A plastic dock for a controller is screwed to the metal frame of an outdoor instrument. Design the seal between them. Positions in millimetres from the middle of the dock's bottom edge, seen from outside.

- The dock's back is 122 wide and 56 high, and open: only the edge of its 2.2 wall, a boss 9.8 across round each screw and the back of the USB socket bear on the seal. The frame's flat pad behind it is 123 × 59.
- Four screws at x ±50, at heights 18 and 47. Round each, a spigot 5.9 across holds the two faces 0.8 apart.
- A USB socket fills a notch in the dock's left edge at height 30. It is 12.4 high, reaches 13 inward, and its back is level with the dock's back. Water must not get past it.
- Leads and a plug need the middle free, at least 80 × 35.
- IP65, −20 to +50 °C. The dock may be taken off for repair.
- 500 a year.

All that bears on the seal is flat, so a frame cut from closed-cell foam sheet is enough; a laser needs no tool for it. The sheet is 1.2 mm thick. The spigots hold the gap at 0.8 mm, so the foam is squeezed by a third however hard the screws are tightened.

Outside it measures 121.8 × 55.8 mm, just inside the dock's edge. The opening is 88 × 42 mm, which leaves the leads their room. Top and bottom lands are 6.9 mm wide, but the dock's wall squeezes only the outer 2.1 mm of them. That line is what seals; the rest makes the foam easier to handle.

The side lands are much wider, 16.9 mm, for two reasons. On the left the foam has to seal across the back of the USB socket, and it reaches 4 mm past it. On both sides it surrounds the screws: the holes are 6 mm across, a close fit on the spigots, with 3 mm of foam left toward the opening.

CAD program (OpenSCAD, mm):

```openscad
// Dock gasket, seen from outside. The middle of the dock's bottom edge lies at x = 0, y = -168; z runs outward from the frame's pad.

$fn = 96;

BOTTOM = -168;
GASKET_SHEET = 1.2;
SPIGOT_D = 5.9;
DOCK_SCREWS = [for (x = [-50, 50], y = [-121, -150]) [x, y]];
DOCK_W = 122;
DOCK_TOP = -106;
LIP_ROOT = DOCK_TOP - 6;

module oblong(width, height, radius, at = [0, 0]) {
    translate(at)
        offset(r = radius)
            square([width - 2 * radius, height - 2 * radius], center = true);
}

module dock_gasket_outline() {
    difference() {
        oblong(DOCK_W - 0.2, LIP_ROOT - BOTTOM - 0.2, 3, [0, (LIP_ROOT + BOTTOM) / 2]);
        oblong(88, LIP_ROOT - BOTTOM - 14, 3, [0, (LIP_ROOT + BOTTOM) / 2]);
        for (p = DOCK_SCREWS)
            translate(p)
                circle(d = SPIGOT_D + 0.1);
    }
}

linear_extrude(height = GASKET_SHEET)
    dock_gasket_outline();
```
